The foot of a folding chair's right arm unit lies on the 420 mm long seat rail and hinges outward from its outer edge. Measure across from this edge, up from the seat rail's top, and lengthwise from mid-length.

The seat's groove, with a 4.5 mm mouth centred 39 mm in from the edge, must be covered. Two hinge leaves lie on the outer face, centred 153 mm to front and rear. Each is 2.5 mm thick, with two 5 × 35 screws 36 mm apart and 16 mm up.

A back post with a 24.9 mm round foot, 35 mm long, enters the top 157 mm behind the middle, leaning back 10°. A 21.9 mm spindle enters 157 mm in front, leaning forward 7°, driven in from below. Both stand 22 mm in from the edge. Leaning sitters load the post with 69 N·m inward. Dry use, 2,000 a year.

The post's moment decides the section. I make the rail from ash, 44 mm wide and 40 high, with the grain lengthwise. The width leaves 9.5 mm of wood on each side of the 25 mm post socket and covers the groove's mouth. The height takes the full 35 mm of the post's foot and keeps about 3 mm beneath it.

Without counting the glue, the socket's edge sees 6 × 69,000/(25 × 35²) = 13.5 MPa. That is high for wood pressed across the grain, so this joint depends on good gluing.

The spindle's 22 mm hole goes right through, since it comes from below. The hinge pilots are 3.5 mm wide and 33 mm deep; each pair passes either side of the post or spindle. The rail is sawn, routed and bored in a tilting jig. It is as long as the seat rail, and is stained and lacquered outside the sockets.

The part in OpenSCAD (millimetres):

```openscad
// Right base rail. The origin is the middle of its top, 22 in from the outer edge and 40 above the seat rail's top; x points outward, y to the rear.

$fn = 96;

SEAT_Z = 765;
PIVOT_Z = 395;
LEAN = 34;  // of the legs from upright, sideways
LEG_W = 42;
EASE = 2;
RAIL_L = 420;
BASE_W = 44;
BASE_H = 40;
BASE_OUT = 273;
HINGE_Y = 153;
LEAF_T = 2.5;
KNUCKLE_R = 4.5;
SCREW_PITCH = 36;
SCREW_OUT = 20;
LONG_SCREW = 35;  // long in the base rails
PILOT_D = 3.5;
PILOT_SPARE = 0.5;
POST_Y = 157;
RAKE = 10;
POST_FOOT_D = 25;
POST_IN = 35;
SPINDLE_Y = -157;
SPINDLE_RAKE = 7;
SPINDLE_D = 22;
EPS = 0.1;

BASE_TOP = SEAT_Z + BASE_H;
HINGE_X = BASE_OUT + KNUCKLE_R;
HINGE_Z = PIVOT_Z + (HINGE_X * cos(LEAN) - LEG_W / 2 - KNUCKLE_R) / sin(LEAN);
BASE_PILOT = LONG_SCREW - LEAF_T + PILOT_SPARE;

// The mouths of the pilot holes under both hinges, as [y, z] on the rail's outer side.
BASE_PILOTS = [
    for (hinge_y = [-HINGE_Y, HINGE_Y], y = [-SCREW_PITCH / 2, SCREW_PITCH / 2])
        [hinge_y + y, HINGE_Z + SCREW_OUT - BASE_TOP]
];

// An upright corner of the rail, with its ends eased.
module rail_corner() {
    corner_r = EASE + 1;
    step = 360 / $fn;
    rotate_extrude()
        polygon([
            [0, -BASE_H],
            for (a = [-90:step:0])
                [corner_r - EASE + EASE * cos(a), -BASE_H + EASE + EASE * sin(a)],
            for (a = [0:step:90])
                [corner_r - EASE + EASE * cos(a), -EASE + EASE * sin(a)],
            [0, 0]
        ]);
}

module rail() {
    inset = EASE + 1;
    hull()
        for (x = [-1, 1], y = [-1, 1])
            translate([x * (BASE_W / 2 - inset), y * (RAIL_L / 2 - inset), 0])
                rail_corner();
}

module post_hole() {
    translate([0, POST_Y, 0])
        rotate([-RAKE, 0, 0])
            translate([0, 0, -POST_IN])
                cylinder(h = 2 * POST_IN, d = POST_FOOT_D);
}

// right through: the spindle is driven in from below
module spindle_hole() {
    translate([0, SPINDLE_Y, 0])
        rotate([SPINDLE_RAKE, 0, 0])
            cylinder(h = 4 * BASE_H, d = SPINDLE_D, center = true);
}

module pilot_holes() {
    for (p = BASE_PILOTS)
        translate([BASE_W / 2 - BASE_PILOT, p[0], p[1]])
            rotate([0, 90, 0])
                cylinder(h = BASE_PILOT + EPS, d = PILOT_D);
}

difference() {
    rail();
    post_hole();
    spindle_hole();
    pilot_holes();
}
```
